Base plate of a small delivery robot; everything in the base stands on it. Datum: base centre, front toward −y, angles from +x, mm.
- Four drive blocks on axes at 45°, 135°, 225° and 315°: M4 from below at radii 124 and 133, 16 either side of the axis.
- Wheels 80 across, from radius 145.5 outward, axles 17 above the top face.
- Five M5 posts at radius 112: 65°, 155°, 245°, 295°, 335°.
- Two skids, necks 16 across, at (±15.9, −151.2), screwed from above; together they push up with 200 N.
- Battery tray 74.6 × 61.6 rises through at (0, 110); M3 from below at (±30, 74) and (±30, 146).
- Converter: M3 from above at (±33, −112).
- Circuit board spacers: M3 from below at ±(7.1, 70.7) and ±(70.7, 7.1); the board needs air from below.
- A 10 mm driver passes at (±70, ±35).
- Skirt inside: radius 161.7.
- Weight down here steadies the robot; 1.2 kg allowed.
- 20 a year.

Weight is welcome here and height is not, so I use 2 mm steel, about 1.0 kg, rather than thicker aluminium at half that. It is laser-cut flat and powder-coated.

The disc is 312 mm across. Notches 90 mm wide start at radius 144, 1.5 mm inside the rollers. The skids sit too far out for the disc to back them fully, so each gets a round ear of 8 mm radius that reaches 160 mm, 1.7 mm short of the skirt.

The 200 N on the skids bends the plate over the two posts behind them, about 50 mm further in. I estimate a peak of 260 MPa, still to be tested, against a yield of 355 MPa; that is why the steel is S355.

The battery and converter screws get M3 threads cut in the plate, four turns each, so they need no nuts. Everything else has clearance holes. The driver holes are 11 mm. Seven slots of 56 × 5 mm let air in under the board.

CAD program (CadQuery, mm):

```python
"""Lower deck."""

import math
import cadquery as cq

CLEAR = {3: 3.4, 4: 4.5, 5: 5.5}  # clearance holes, ISO 273 medium
WHEEL_ANGLES = (315, 45, 135, 225)
MOTOR_AT = 116
BLOCK_HOLES = [(x, z) for x in (-16, 16) for z in (8, 17)]
LOWER_DECK_T, LOWER_DECK_D = 2, 312  # steel, under a light cabinet, so that the weight lies low
NOTCH_AT, NOTCH_W = 144, 90
COLUMN_AT = 112
COLUMN_TURN = 65
BATTERY = (70, 57, 38)
BATTERY_Y = 110
BATTERY_TRAY = (BATTERY[0] + 4.6, BATTERY[1] + 4.6)
BATTERY_HOLES = [(x, y) for x in (-30, 30) for y in (-36, 36)]
CONVERTER_Y = -112
CONVERTER_EAR = 33
SKID_D = 26
SKID_NECK_D = 16
SKID_SPREAD = 6
BOARD_TURN = 45
BOARD_HOLES = [(x, y) for x in (-55, 55) for y in (-45, 45)]
SKIRT_R = (165, 155.5, 135)  # at the rim, half way up, at the top
NECK_BOLTS = [(x, y) for x in (-70, 70) for y in (-35, 35)]  # a long driver reaches them through the lower deck, between the motors
DRIVER_HOLE_D = 11


def polar(radius, angle):
    return radius * math.cos(math.radians(angle)), radius * math.sin(math.radians(angle))


COLUMN_SPOTS = [polar(COLUMN_AT, COLUMN_TURN + 90 * k) for k in range(4)] + [polar(COLUMN_AT, -COLUMN_TURN)]  # the fifth makes a pair behind the skids
SKID_SPOTS = [polar(SKIRT_R[0] - SKID_D / 2, 270 + side * SKID_SPREAD) for side in (1, -1)]
SPACER_SPOTS = [polar(math.hypot(x, y), math.degrees(math.atan2(y, x)) + BOARD_TURN) for x, y in BOARD_HOLES]

deck = (
    cq.Workplane("XY")
    .circle(LOWER_DECK_D / 2)
    .extrude(LOWER_DECK_T)
    .pushPoints(SKID_SPOTS)  # an ear backs each skid
    .circle(SKID_NECK_D / 2)
    .extrude(LOWER_DECK_T)
)

# wheel notch and the holes of its motor block
wheel_cut = (
    cq.Workplane("XY")
    .moveTo(NOTCH_AT + 20, 0)
    .rect(40, NOTCH_W)
    .extrude(LOWER_DECK_T)
    .edges("|Z")
    .fillet(3)
    .pushPoints([(MOTOR_AT + z, x) for x, z in BLOCK_HOLES])
    .circle(CLEAR[4] / 2)
    .extrude(LOWER_DECK_T)
)
for angle in WHEEL_ANGLES:
    deck = deck.cut(wheel_cut.rotate((0, 0, 0), (0, 0, 1), angle))

battery_cut = (
    cq.Workplane("XY")
    .moveTo(0, BATTERY_Y)
    .rect(BATTERY_TRAY[0] + 1, BATTERY_TRAY[1] + 1)
    .extrude(LOWER_DECK_T)
    .edges("|Z")
    .fillet(2)
)

deck = (
    deck.cut(battery_cut)
    .rarray(10, 1, 7, 1)  # cooling air comes in under the controller
    .slot2D(56, 5, 90)
    .cutBlind(LOWER_DECK_T)
    .pushPoints(COLUMN_SPOTS)
    .circle(CLEAR[5] / 2)
    .cutBlind(LOWER_DECK_T)
    .pushPoints(SPACER_SPOTS + SKID_SPOTS)
    .circle(CLEAR[3] / 2)
    .cutBlind(LOWER_DECK_T)
    .pushPoints(NECK_BOLTS)
    .circle(DRIVER_HOLE_D / 2)
    .cutBlind(LOWER_DECK_T)
    .pushPoints([(x, BATTERY_Y + y) for x, y in BATTERY_HOLES])
    .circle(3 / 2)
    .cutBlind(LOWER_DECK_T)
    .pushPoints([(x, CONVERTER_Y) for x in (-CONVERTER_EAR, CONVERTER_EAR)])
    .circle(3 / 2)
    .cutBlind(LOWER_DECK_T)
)

result = deck
```
